- Folding arm of a toy quadcopter, with motor and rotor. 400,000 a year.
- Datum: hinge axis, heights from the ground, x out to the rotor.
- Hinge: a boss up to 5.9 mm thick, between cheeks at z 18.7 and 28.8. The arm folds 110° clockwise, seen from above.
- Shoulder stops meet the arm 5.2 mm either side of its centreline.
- Click: a spring leaf stands 6.75 mm from the hinge, 150° from the open arm. Its 76° V notch spans z 26.9 to 28.5 and must catch the arm open and folded.
- Rotor: x 39.5, shaft in two 4 x 3 mm bushes, gear below z 18.75, hub above z 43.65.
- Motor: 8.5 x 20 mm at x 26.9, pinion down, leads from its top to the hinge.
- Two covers below, on 1.4 mm screws at (25.2, ±5.9) and (13.5, 0).
- Lift 0.62 N, torque 6.5 mN m. Worst landing 0.78 J.

Lift puts only 0.62 x 39.5 = 24 N mm on the hinge, little for a hollow ABS beam with 1 mm walls; the landing needs a drop test. I injection mould it with every large hollow open downward. The motor socket, lower bush seat and lead channel then leave the mould on one core and stay in line.

The eye runs from z 18.9 to 28.6, which leaves 0.2 mm to each cheek. Two small teeth on its upper edge, at 150° and 260°, reach 0.65 mm into the leaf's notch, one for each position. Below them the eye is cut away so that the leaf can stand there.

A post carries the upper bush up to z 43.5, 0.15 mm under the hub. That puts the bush centres 21.6 mm apart, and seven ribs brace the post on the pod's roof. The motor slides into a socket slightly wider than itself, where three crush ribs grip it. The bush seats are 0.04 mm tight.

The model, in build123d:

```python
"""Arm B."""

from functools import cache
from math import acos, atan2, cos, degrees, hypot, radians, sin, tan
from build123d import *

ADD, CUT = Mode.ADD, Mode.SUBTRACT
WALL, THIN, DRAFT, PIN_DRAFT, PLAY = 1.2, 1.0, 1.0, 0.6, 0.2
FINE_PILOT = 1.1
FINE_WELL = 3.0
FINE_BOSS = 3.2
ARM_LENGTH = 39.5
FOLD = 110
CHINE = 17.5
SHOULDER_TOP = 30
PIVOT = 5.8
LEAF_FACE = 6.75
CLICK_DEPTH, CLICK_ROUND, CLICK_SLOPE, CLICK_ANGLE = 0.65, 0.45, 52, 210
ARM_FOOT, ARM_TOP, BEAM_HALF, EYE = CHINE + WALL + PLAY, SHOULDER_TOP - WALL - PLAY, 5.2, 6.6
ARM_SCREW = 13.5
ARM_SCREW_SEAT = 20.3
POD_RADIUS, POD_RIM, POD_CONE, POD_LOBE = 13.5, 30, 32.5, [(-16.3, 8), (-19.5, 4.8)]
POD_RIBS, POD_RIB_PITCH, POD_RIB_TOP = 7, 36, 38
POD_SCREWS = [(-14.3, 5.9), (-14.3, -5.9)]
POST, POST_TOP, TOWER_TOP = 6.4, 43.5, 41.4
TOWER = [(3.4, -2.4, 2.5), (3.4, 2.4, 2.5), (-13, 6.6, 9), (-19.9, 4.4, 3), (-19.9, -4.4, 3), (-13, -6.6, 9)]
MOTOR = 8.5
MOTOR_LENGTH = 20
MODULE = 0.4
PINION_TEETH = 9
GEAR_TEETH = 54
CENTRES = MODULE * (PINION_TEETH + GEAR_TEETH) / 2
BUSH = 4
BUSH_LENGTH = 3
GRIP = 0.04


def rect(width, length, x=0, y=0, r=0):
    return [(x + a * width / 2, y + b * length / 2, r) for a, b in ((-1, -1), (1, -1), (1, 1), (-1, 1))]


def between(x0, x1, y0, y1, r=0):
    return rect(abs(x1 - x0), abs(y1 - y0), (x0 + x1) / 2, (y0 + y1) / 2, r)


def polar(radius, angle, x=0, y=0):
    return x + radius * cos(radians(angle)), y + radius * sin(radians(angle))


def turned(points, angle, x=0, y=0, hand=1):
    """Points turned about the origin and moved; hand -1 mirrors them first."""
    c, s = cos(radians(angle)), sin(radians(angle))
    return [(x + p[0] * c - hand * p[1] * s, y + p[0] * s + hand * p[1] * c, *p[2:]) for p in points][::hand]


def neighbours(points):
    return zip(points[-1:] + points[:-1], points, points[1:] + points[:1])


def inset(points, by):
    """An anticlockwise outline of (x, y) or (x, y, corner radius), moved inward."""
    moved = []
    for a, b, c in neighbours(points):
        u, v = (Vector(b[:2]) - Vector(a[:2])).normalized(), (Vector(c[:2]) - Vector(b[:2])).normalized()
        shift = Vector(-u.Y - v.Y, u.X + v.X) * (by / (1 + u.dot(v)))
        radius = max(b[2] - by * (1 if u.cross(v).Z > 0 else -1), 0.2) if len(b) > 2 and b[2] else 0
        moved.append((b[0] + shift.X, b[1] + shift.Y, radius))
    return moved


def outline(points, z=0, by=0):
    """The face inside an outline with rounded corners, at height z."""
    corners = []
    for a, b, c in neighbours(inset(points, by)):
        at = Vector(b[0], b[1], z)
        u, v = (Vector(a[0], a[1], z) - at).normalized(), (Vector(c[0], c[1], z) - at).normalized()
        half = acos(u.dot(v)) / 2
        corners.append([at + u * (b[2] / tan(half)), at + (u + v).normalized() * (b[2] / sin(half) - b[2]), at + v * (b[2] / tan(half))] if b[2] else [at])
    edges = []
    for corner, following in zip(corners, corners[1:] + corners[:1]):
        edges += [Edge.make_three_point_arc(*corner)] if len(corner) > 1 else []
        edges.append(Edge.make_line(corner[-1], following[0]))
    return Face(Wire(edges))


def lean(height, draft=DRAFT):
    return abs(height) * tan(radians(draft))


def pad(points, z0, z1, mode=ADD, draft=DRAFT, by=0):
    """An outline extruded from z0 to z1; it narrows toward z1 by the draft."""
    if draft:
        loft([outline(points, z0, by), outline(points, z1, by + lean(z1 - z0, draft))], ruled=True, mode=mode)
    else:
        extrude(outline(points, z0, by), z1 - z0, dir=(0, 0, 1), mode=mode)


def stack(points, levels, mode=ADD):
    """An outline lofted through levels of (height, inset)."""
    loft([outline(points, z, by) for z, by in levels], ruled=True, mode=mode)


def post(spots, diameter, z0, z1, mode=ADD, draft=PIN_DRAFT):
    """Round bosses or holes from z0 to z1; they have the diameter at z1 and widen toward z0 by the draft."""
    radii = [diameter / 2 + lean(z1 - z0, draft), diameter / 2][::1 if z1 > z0 else -1]
    with Locations(*[(x, y, (z0 + z1) / 2) for x, y in spots]):
        if draft:
            Cone(*radii, abs(z1 - z0), mode=mode)
        else:
            Cylinder(diameter / 2, abs(z1 - z0), mode=mode)


def pilot(spots, diameter, mouth, floor):
    """Cored holes for thread-forming screws; they have the diameter at the mouth."""
    post(spots, diameter - 2 * lean(floor - mouth, PIN_DRAFT), mouth, floor, CUT)


def spun(profile, mode=ADD, plane=Plane.XY):
    """A profile of (radius, height) revolved about the plane's normal."""
    section = Face(Wire.make_polygon([plane.from_local_coords((r, 0, z)) for r, z in profile]))
    revolve(section, Axis(plane.origin, plane.z_dir), mode=mode)


ORIGIN = [(0, 0)]
CLICK_APEX, CLICK_RUN = LEAF_FACE + CLICK_DEPTH + CLICK_ROUND * (1 / cos(radians(CLICK_SLOPE)) - 1), tan(radians(CLICK_SLOPE))
TOOTH = [(CLICK_APEX - 1.2 * CLICK_RUN, -1.2), (CLICK_APEX, 0, CLICK_ROUND), (CLICK_APEX - 1.2 * CLICK_RUN, 1.2)]
ROTOR, MOTOR_SPOT = [(ARM_LENGTH, 0)], [(ARM_LENGTH - CENTRES, 0)]
MOTOR_TOP = ARM_FOOT + MOTOR_LENGTH
EYE_WINDOW = [(-EYE - 3, -8.6), (-5.8, -8.6), (-2, -3), (0, 0), (4.6, 3), (4.6, EYE + 2), (-EYE - 3, EYE + 2)]


def pod_outline(z, by, x=0):
    """The round gear case, drawn out on tangents to the lobe that holds the motor."""
    (a, b), (c, d) = POD_LOBE
    tangent, r = degrees(atan2(b, a) - acos(POD_RADIUS / hypot(a, b))), POD_RADIUS - by
    ends = [polar(POD_RADIUS, tangent), polar(POD_RADIUS, -tangent)]
    lobe = [p[:2] for p in inset([ends[0], (a, b), (c, d), (c, -d), (a, -b), ends[1]], by)[1:-1]]
    points = [(x + u, v, z) for u, v in (polar(r, tangent), *lobe, polar(r, -tangent))]
    return Face(Wire([*Wire.make_polygon(points, close=False).edges(), Edge.make_three_point_arc(points[-1], (x + r, 0, z), points[0])]))


def arm_room(by):
    """What is hollow under the arm, by that much inside its skin."""
    ceiling = ARM_TOP - by * WALL / THIN
    with BuildPart() as room:
        loft([pod_outline(ARM_FOOT, by, ARM_LENGTH), pod_outline(POD_RIM - by, by + lean(POD_RIM - ARM_FOOT), ARM_LENGTH)], ruled=True)
        spun([(0, POD_RIM - by), (POD_RADIUS - by - 1.4, POD_RIM - by), (POST / 2, POD_CONE - by - 0.1), (0, POD_CONE - by - 0.1)], plane=Plane((ARM_LENGTH, 0, 0)))
        post(ORIGIN, 2 * (EYE - by), ARM_FOOT, ceiling, draft=DRAFT)
        pad(between(0, ARM_LENGTH - 17.5, by - BEAM_HALF, BEAM_HALF - by), ARM_FOOT, ceiling)
    return room.part


def motor_room(by=0, mode=CUT):
    """The motor's socket, the way for its leads, and the pocket that thins the tower."""
    post(MOTOR_SPOT, MOTOR + 0.06 + 2 * by, ARM_FOOT, MOTOR_TOP + by, mode)
    post(MOTOR_SPOT, MOTOR - 2 + 2 * by, MOTOR_TOP, TOWER_TOP - THIN + by, mode)
    pad(between(ARM_LENGTH - 18.6, ARM_LENGTH - CENTRES, -2.4, 2.4, 1.2), ARM_FOOT, TOWER_TOP - THIN + by, mode, PIN_DRAFT, -by)
    pad(rect(3.8, 5.8, ARM_LENGTH - 5.2, 0, 1.2), ARM_FOOT, TOWER_TOP - THIN + by, mode, PIN_DRAFT, -by)


@cache
def make_arm_a():
    height = ARM_TOP - ARM_FOOT
    with BuildPart() as room:
        add(arm_room(THIN))
        pad(turned([(0, -3.3), (0, 3.3), (-14, 5.9), (-14, -5.9)], 0, ARM_LENGTH), POD_CONE, ARM_FOOT, CUT, PIN_DRAFT)
        post(ROTOR, POST + 0.4, POD_CONE, ARM_FOOT, CUT)
        pad(between(ARM_LENGTH - 18.1, ARM_LENGTH - 12.7, -13, 13), POD_CONE, ARM_FOOT, CUT, PIN_DRAFT)
        post([(ARM_SCREW, 0)], FINE_BOSS, ARM_TOP, ARM_SCREW_SEAT + 1, CUT)
        pad(between(PIVOT / 2, ARM_SCREW, -0.65, 0.65), ARM_TOP, ARM_SCREW_SEAT + 1.2, CUT, PIN_DRAFT)  # ties the hinge sleeve into the beam
    with BuildPart() as arm:
        post(ORIGIN, 2 * EYE, ARM_FOOT, ARM_TOP, draft=DRAFT)
        stack(between(0, ARM_LENGTH - 15, -BEAM_HALF, BEAM_HALF), [(ARM_FOOT, 0), (ARM_TOP - 0.8, lean(height)), (ARM_TOP, 0.8 + lean(height))])
        rim = lean(POD_RIM - ARM_FOOT)
        loft([pod_outline(ARM_FOOT, 0, ARM_LENGTH), pod_outline(POD_RIM - 0.5, rim, ARM_LENGTH), pod_outline(POD_RIM, rim + 0.5, ARM_LENGTH)], ruled=True)
        spun([(0, POD_RIM), (POD_RADIUS - 1.4, POD_RIM), (POST / 2 + 0.6, POD_CONE), (POST / 2, POST_TOP - 0.3), (POST / 2 - 0.3, POST_TOP), (0, POST_TOP)], plane=Plane((ARM_LENGTH, 0, 0)))
        stack(turned(TOWER, 0, ARM_LENGTH), [(ARM_TOP - 0.5, 0), (TOWER_TOP - 0.7, 0.2), (TOWER_TOP, 0.9)])
        with BuildPart(mode=Mode.PRIVATE) as rib:
            pad(between(2, POD_RADIUS - 1, -0.65, 0.65), POD_RIM - 0.2, POD_RIB_TOP)
            spun([(0, POD_RIM - 1), (POD_RADIUS - 1.1, POD_RIM - 1), (POD_RADIUS - 1.1, POD_RIM + 0.4), (POST / 2, POD_RIB_TOP - 0.2), (0, POD_RIB_TOP - 0.2)], Mode.INTERSECT)
        with Locations(*[Location((ARM_LENGTH, 0, 0), (k - POD_RIBS // 2) * POD_RIB_PITCH) for k in range(POD_RIBS)]):
            add(rib.part)
        post(turned(POD_SCREWS, 0, ARM_LENGTH), FINE_WELL - 0.1, ARM_FOOT, ARM_FOOT - 1)
        add(room.part, mode=CUT)
        pad(EYE_WINDOW, ARM_FOOT, ARM_TOP - WALL, CUT)
        post(ORIGIN, PIVOT + 0.3 + 2 * THIN, ARM_TOP - WALL, ARM_FOOT)
        motor_room()
        post([polar(MOTOR / 2 + 0.5 - GRIP, angle, *MOTOR_SPOT[0]) for angle in (0, 120, 240)], 1, ARM_FOOT + 0.4, MOTOR_TOP, draft=0)  # crush ribs that grip the motor
        post(ORIGIN, PIVOT + 0.2, ARM_FOOT, ARM_TOP, CUT)
        seat = (BUSH - GRIP) / 2
        spun([(0, ARM_FOOT), (seat + 0.3, ARM_FOOT), (seat, ARM_FOOT + 0.3), (seat, ARM_FOOT + BUSH_LENGTH), (1.6, ARM_FOOT + BUSH_LENGTH), (1.45, POD_RIM), (1.6, POST_TOP - BUSH_LENGTH),
              (seat, POST_TOP - BUSH_LENGTH), (seat, POST_TOP - 0.3), (seat + 0.3, POST_TOP), (0, POST_TOP)], CUT, Plane((ARM_LENGTH, 0, 0)))
        for angle in (CLICK_ANGLE, CLICK_ANGLE - FOLD):
            pad(turned(TOOTH, angle), ARM_TOP - WALL, ARM_TOP, draft=0)
        pilot(turned(POD_SCREWS, 0, ARM_LENGTH), FINE_PILOT, ARM_FOOT - 1, ARM_FOOT + 5)
        pilot([(ARM_SCREW, 0)], FINE_PILOT, ARM_SCREW_SEAT + 1, ARM_TOP - WALL)
    return arm.part


with BuildPart() as arm:
    add(make_arm_a())
    mirror(about=Plane.XZ, mode=Mode.REPLACE)

result = arm.part
```
